The spring at the top of our compass presses the heads of the two legs together and swings their points apart. It also carries the handle.

Its two ends rest in vees, one in each leg. Seat to seat they are 8.5 mm apart with the legs shut and 5.7 mm wide open. We want at least 12 N at 5.7 mm and no more than 40 N at 8.5 mm. In one seat the leg itself is 3.5 mm thick; in the other there is a rib of the same thickness. Neither end may slide off sideways. Horns on the legs rise 6 mm above the seats, inside the spring.

The handle stands at the crown, midway between the ends. Its tail is an ellipse, 3.0 × 1.1 mm, and must not turn. It is pressed with 15 N.

Life is 10,000 full strokes, indoors. Quantity: 30,000 a year.

Force and travel point to a nearly closed ring of hardened strip: C75, 0.8 × 8 mm, at 50 HRC, blackened. A round ring of 9.8 mm mean radius gives E·I / (3πR³) = 7.9 N/mm. The short flats beside the crown and the straight ends bring it to about 7.25.

It is curled tighter than it sits, so it is spread 4.9 mm with the legs shut and 2.1 mm wide open. That gives 35 N and 15 N.

Each end has a slot 3.6 mm wide and 0.9 mm deep, which straddles the leg or the rib with 0.1 mm of play.

Bending peaks at the crown, just where the handle needs its hole. An ellipse of 3.1 × 1.2 mm along the strip leaves 6.8 mm of width: 35 × 19.7 / (6.8 × 0.8² / 6) = 950 MPa, against a yield of about 1,500. The edge of the hole sees more, so the life needs a test.

The part in FreeCAD (millimetres):

```python
"""Bow spring. As it sits, spread, with its gap toward -y."""

from math import asin, atan2, cos, degrees, hypot, radians, sin
import FreeCAD as App
import Part
from FreeCAD import Vector

NEEDLE_LEG_ANGLE, PENCIL_LEG_ANGLE = 6.5, -10
SHANK_T = 3.5
NEEDLE_NOTCH = (4.5, 1.2)
PENCIL_EARS = (-3.2, 2.1)
BOW_R, BOW_T, BOW_W, BOW_END = 9.8, 0.8, 8, 1  # each end runs out straight
TOP_ANGLE, BOW_FLAT = 20, 1.2  # a short flat each side of the top arc makes the ring wider than it is high
EAR_L, SLOT_W = 0.9, SHANK_T + 0.1  # each end of the bow is slotted, and straddles the pencil leg or the rib
RIVET_L, RIVET_W, RIVET_PLAY = 3, 1.1, 0.1  # tail and hole are slim ellipses along the strip, a mild notch in the bow's crown
EYE_D = 10.8

ORIGIN = Vector(0, 0, 0)
X_AXIS, Y_AXIS, Z_AXIS = Vector(1, 0, 0), Vector(0, 1, 0), Vector(0, 0, 1)


def polar(length, angle):
    return Vector(length * cos(radians(angle)), length * sin(radians(angle)), 0)


MID = EYE_D / 2
NEEDLE_LEG = App.Placement(Vector(0, 0, MID), App.Rotation(Z_AXIS, NEEDLE_LEG_ANGLE))
PENCIL_LEG = App.Placement(Vector(0, 0, MID), App.Rotation(Z_AXIS, PENCIL_LEG_ANGLE))
LEFT_TIP = PENCIL_LEG.multVec(Vector(*PENCIL_EARS, 0))
RIGHT_TIP = NEEDLE_LEG.multVec(Vector(*NEEDLE_NOTCH, 0))
SIDE_CENTRE = polar(BOW_FLAT, -TOP_ANGLE)
END_ANGLE = degrees(atan2(BOW_END, BOW_R) + asin(((RIGHT_TIP - LEFT_TIP).Length / 2 - SIDE_CENTRE.x) / hypot(BOW_R, BOW_END)))
BOW_TIP = SIDE_CENTRE + polar(BOW_R, END_ANGLE - 90) - polar(BOW_END, END_ANGLE)

outer, inner = BOW_R + BOW_T / 2, BOW_R - BOW_T / 2
top_end = 90 - TOP_ANGLE
side_mid, side_end = (END_ANGLE - TOP_ANGLE) / 2, END_ANGLE - 90
outer_tip = BOW_TIP + polar(BOW_T / 2, side_end)
inner_tip = BOW_TIP - polar(BOW_T / 2, side_end)
outer_top = polar(outer, top_end)
outer_flat = SIDE_CENTRE + polar(outer, top_end)
outer_side = SIDE_CENTRE + polar(outer, side_end)
inner_side = SIDE_CENTRE + polar(inner, side_end)
inner_flat = SIDE_CENTRE + polar(inner, top_end)
inner_top = polar(inner, top_end)

side = [
    Part.LineSegment(outer_top, outer_flat).toShape(),
    Part.Arc(outer_flat, SIDE_CENTRE + polar(outer, side_mid), outer_side).toShape(),
    Part.LineSegment(outer_side, outer_tip).toShape(),
    Part.LineSegment(outer_tip, inner_tip).toShape(),
    Part.LineSegment(inner_tip, inner_side).toShape(),
    Part.Arc(inner_side, SIDE_CENTRE + polar(inner, side_mid), inner_flat).toShape(),
    Part.LineSegment(inner_flat, inner_top).toShape(),
]
other_side = [edge.mirror(ORIGIN, X_AXIS) for edge in reversed(side)]
inner_arc = Part.Arc(inner_top, Vector(0, inner, 0), polar(inner, 180 - top_end)).toShape()
outer_arc = Part.Arc(polar(outer, 180 - top_end), Vector(0, outer, 0), outer_top).toShape()
profile = Part.Face(Part.Wire(side + [inner_arc] + other_side + [outer_arc]))
profile.translate(Vector(0, 0, -BOW_W / 2))
bow = profile.extrude(Vector(0, 0, BOW_W))

slot = Part.makeBox(2 * EAR_L, 2 * BOW_T, SLOT_W, Vector(-EAR_L, -BOW_T, -SLOT_W / 2))
slot.rotate(ORIGIN, Z_AXIS, END_ANGLE)
slot.translate(BOW_TIP)
bow = bow.cut(slot).cut(slot.rotated(ORIGIN, Y_AXIS, 180))

rivet_outline = Part.Ellipse(
    Vector((RIVET_L + RIVET_PLAY) / 2, 0, 0),
    Vector(0, 0, (RIVET_W + RIVET_PLAY) / 2),
    ORIGIN,
)
rivet_hole = Part.Face(Part.Wire(rivet_outline.toShape())).extrude(Vector(0, 2 * BOW_R, 0))
result = bow.cut(rivet_hole)
Part.show(result)
```
